An air cylinder pushes an electric screwdriver down to the work, beside which it stands upright. Your part holds the cylinder on the tool plate.

Take the cylinder's axis and the underside of its barrel as datum.
- The neck below the barrel has an M16 x 1.5 thread, 16 mm long. The barrel's end is 19 mm across.
- Its nut is 8 mm thick and 24 mm across flats, and should be fully engaged.
- The tool plate is a flat upright face 21 mm behind the axis. It ends 9 mm to the right of the axis. M3 countersunk screws can come through it from behind; keep them at least 5 mm from that edge.

The cylinder pushes with up to 120 N at full air pressure, several thousand times a day. The shop builds 200 machines a year and the air around it is dry.

The neck settles the thickness: 16 mm less an 8 mm nut leaves 8 mm. The bracket is therefore a flat 8 mm shelf, 24 mm wide, with a 16.25 mm hole for the neck and 3.9 mm of metal at each side of it.

It meets the tool plate with its rear edge, where two M3 threads run 9 mm deep. Set evenly about the axis at 7 mm, the right one would come within 2 mm of the plate's edge. They sit at -7 and +3 mm instead.

At 120 N the 21 mm lever gives 2.5 N m at the plate. The section there, less the two threads, sees about 10 MPa, which 6061-T6 bears for good. Levered over half the thickness, it pulls the two M3 screws with some 630 N together, which is little for them.

It is milled from a block in two set-ups. The two free front corners are rounded to 5 mm.

CAD program (CadQuery, mm):

```python
"""Cylinder bracket."""

from math import radians, tan
import cadquery as cq

PITCH = {3: 0.5, 4: 0.7, 5: 0.8, 6: 1, 8: 1}
DRILL_POINT = 118
TOOL_FACE = 35
CYLINDER_AT = (30, 14)
CYLINDER_BRACKET_T = 8
CYLINDER_BRACKET_XS = (-7, 3)


def tapped(m, depth):
    """A blind thread along -y from the origin, drilled three pitches deeper."""
    core = m - PITCH[m]
    drilled = depth + 3 * PITCH[m]
    tip = drilled + core / 2 / tan(radians(DRILL_POINT / 2))
    return (
        cq.Workplane("XY")
        .polyline([
            (0, 0),
            (m / 2, 0),
            (m / 2, -depth),
            (core / 2, -depth),
            (core / 2, -drilled),
            (0, -tip),
        ])
        .close()
        .revolve(360, (0, 0, 0), (0, 1, 0))
    )


back, t = TOOL_FACE - CYLINDER_AT[1], CYLINDER_BRACKET_T
bracket = (
    cq.Workplane("XY", origin=(0, -12, -t))
    .box(24, back + 12, t, centered=(True, False, False))
    .edges("|Z and <Y")
    .fillet(5)
    .faces(">Z")
    .workplane(origin=(0, 0, 0))
    .hole(16.25)  # ISO 6432 nose, M16 x 1.5
)
for x in CYLINDER_BRACKET_XS:
    bracket = bracket.cut(tapped(3, 9).translate((x, back, -t / 2)))

result = bracket
```
